- A drone's arm tube is held by two glass-filled nylon halves, clamped between two metal plates that should end up 46 mm apart.
- An M4 bolt passes through plates and nylon at each of six places per arm. This part surrounds the bolt. At the middle two places the top plate has an 8.5 mm hole, which lets the bolt's 7 mm head through to bear on this part itself.
- It must carry the bolt's clamping force, about 3 kN, so that the nylon can't creep and let the bolt go loose.
- It must also stop the halves from sliding on each other when the arm bends; the moment reaches about 100 N m at the bolts.
- The nylon boss round each bolt is 12 mm across at its narrowest, and its hole can be reamed to suit.
- It is pushed in from one end, through both halves.
- Quantity: 10,800 a year.

Metal has to run from plate to plate, so this is a plain sleeve 46 mm long. It is turned from drawn 6061-T6 tube: at 10,800 a year, facing to length and one lead-in are all the work it should need. The length is the size that matters, because it sets how far the plates close on the nylon.

The bore is 4.5 mm, a free fit on M4. At 8 mm outside, the section is 34 mm², so 3 kN gives 87 MPa, far below yield. Where the bolt's head bears on the sleeve itself, it covers 23 mm² of the end, which makes 133 MPa, about half of yield. That also leaves 2 mm of nylon in the boss.

To key the halves together, the sleeve is a press fit in both, with the holes reamed 0.06 mm under. Drawn tube can be about 0.08 mm off its nominal outside, which is more than the press, so each batch of tube must be measured and the reamer chosen 0.06 mm under what it measures. One end tapers to 7.4 mm over the first millimetre, so that it enters straight and doesn't shave the nylon.

The model, in build123d:

```python
"""Root sleeve. Six are pressed through both halves of a root. They key the halves together against the arm's moment, and the bolts clamp the plates on them, not on nylon"""

from build123d import *

M4_CLEAR = 4.5
ROOT_H = 23
ROOT_SLEEVE_D = 8


def about_z(points):
    """The half section [(diameter, z), ...] of a piece that is turned about z."""
    return Face(Wire.make_polygon([(d / 2, 0, z) for d, z in points]))


ROOT_SLEEVE_OUTSIDE = [(ROOT_SLEEVE_D - 0.6, -ROOT_H), (ROOT_SLEEVE_D, 1 - ROOT_H), (ROOT_SLEEVE_D, ROOT_H)]
points = ROOT_SLEEVE_OUTSIDE + [(M4_CLEAR, ROOT_H), (M4_CLEAR, -ROOT_H)]

with BuildPart() as piece:
    revolve(about_z(points), Axis.Z)

result = piece.part
```
